In a drone's camera mount, one motor rolls the camera and a second tilts it. This piece is turned by the first and carries the second. Datum: the point where the roll axis (y, pointing rearward) and the tilt axis (x) cross.
- Roll motor: its turning face is at y = 35, with four M2 threads on a 14 mm circle, at 45° to x. Its hollow shaft brings leads through a bush for an 8 mm hole.
- Tilt motor: 30 mm across, with its base at x = -43 and its body toward +x. M3 threads 5 mm deep lie on crossed 45° diagonals, in pairs 19 and 16 mm apart.
- The camera and its holder swing within 28 mm of the tilt axis from x = -14 on, and a strap within 31 mm from x = 17 on.
- Tilt motor and camera weigh about 0.13 kg; landings reach 3 g.
- 200 a year.

The piece is an L seen from above: a side web for the tilt motor and a back plate for the roll motor. Loads are small, under 4 N at 3 g, but any flex would disturb the motors' control. So it is milled in one piece from 6061-T6, 28 mm high.

The back plate is 4 mm thick with its inner face at y = 31. The M2 heads stand 2 mm proud of that, which leaves about 1 mm to the swinging camera holder. The plate stops at x = 13, short of the strap, which swings wider.

The web is 3.5 mm thick behind the motor. Countersunk M3 x 8 screws then reach 4.5 mm into the motor's 5 mm threads. From y = 20 rearward the side thickens to 9 mm, to stiffen the corner. The 4.5 mm radius at that step ends just clear of the motor's rim. The front end is rounded about the tilt axis.

The part in build123d (millimetres):

```python
"""Roll arm. About the point where the roll axis (y) and the pitch axis (x) cross."""

from math import cos, radians, sin
from build123d import *

CLEAR = {2: 2.3, 2.5: 2.8, 3: 3.3}
SUNK_D = 6.8  # countersink for ISO 10642 M3
GM_HOLES = [(s * r * cos(radians(a)), s * r * sin(radians(a))) for r, a in ((19 / 2, 45), (16 / 2, 135)) for s in (1, -1)]  # M3, pairs 19 and 16 apart
GM_PCD = 14
GM_WAY_D = 8
ROLL_ARM_X, ROLL_ARM_H, ROLL_ARM_WEB, ROLL_ARM_SIDE, ROLL_ARM_STEP = -46.5, 28, 3.5, 9, 20
ROLL_ARM_BACK, ROLL_ARM_T, ROLL_ARM_END, ROLL_ARM_FILLET = 31, 4, 13, 4.5
PITCH_MOTOR_X = ROLL_ARM_X + ROLL_ARM_WEB
DOWN = (Align.CENTER, Align.CENTER, Align.MAX)


def corners(sketch, test):
    return [v for v in sketch.vertices() if test(v.X, v.Y)]


def bore(d, depth):
    Cylinder(d / 2, depth, align=DOWN, mode=Mode.SUBTRACT)


back = ROLL_ARM_BACK + ROLL_ARM_T
with BuildPart() as arm:
    with BuildSketch() as plan:
        Polygon((ROLL_ARM_X, -ROLL_ARM_H / 2), (PITCH_MOTOR_X, -ROLL_ARM_H / 2), (PITCH_MOTOR_X, ROLL_ARM_STEP), (ROLL_ARM_X + ROLL_ARM_SIDE, ROLL_ARM_STEP),
                (ROLL_ARM_X + ROLL_ARM_SIDE, ROLL_ARM_BACK), (ROLL_ARM_END, ROLL_ARM_BACK), (ROLL_ARM_END, back), (ROLL_ARM_X, back), align=None)
        fillet(corners(plan, lambda x, y: abs(x - PITCH_MOTOR_X) + abs(y - ROLL_ARM_STEP) < 0.01 or x < 0 and y > ROLL_ARM_BACK - 0.01), ROLL_ARM_FILLET)
    extrude(amount=ROLL_ARM_H / 2, both=True)
    with BuildSketch(Plane.YZ.offset(ROLL_ARM_X)):
        Rectangle(ROLL_ARM_H, 2 * ROLL_ARM_H, align=(Align.MAX, Align.CENTER))
        Circle(ROLL_ARM_H / 2, mode=Mode.SUBTRACT)
    extrude(amount=ROLL_ARM_WEB, mode=Mode.SUBTRACT)
    with Locations(Plane(origin=(ROLL_ARM_X, 0, 0), x_dir=(0, 1, 0), z_dir=(-1, 0, 0))), Locations(*[(x, -y) for x, y in GM_HOLES]):
        CounterSinkHole(CLEAR[3] / 2, SUNK_D / 2, ROLL_ARM_WEB + 1, 90)
    with Locations(Plane.XZ.offset(-ROLL_ARM_BACK)):
        bore(GM_WAY_D, ROLL_ARM_T)
        with PolarLocations(GM_PCD / 2, 4, 45):
            bore(CLEAR[2], ROLL_ARM_T)

result = arm.part
```
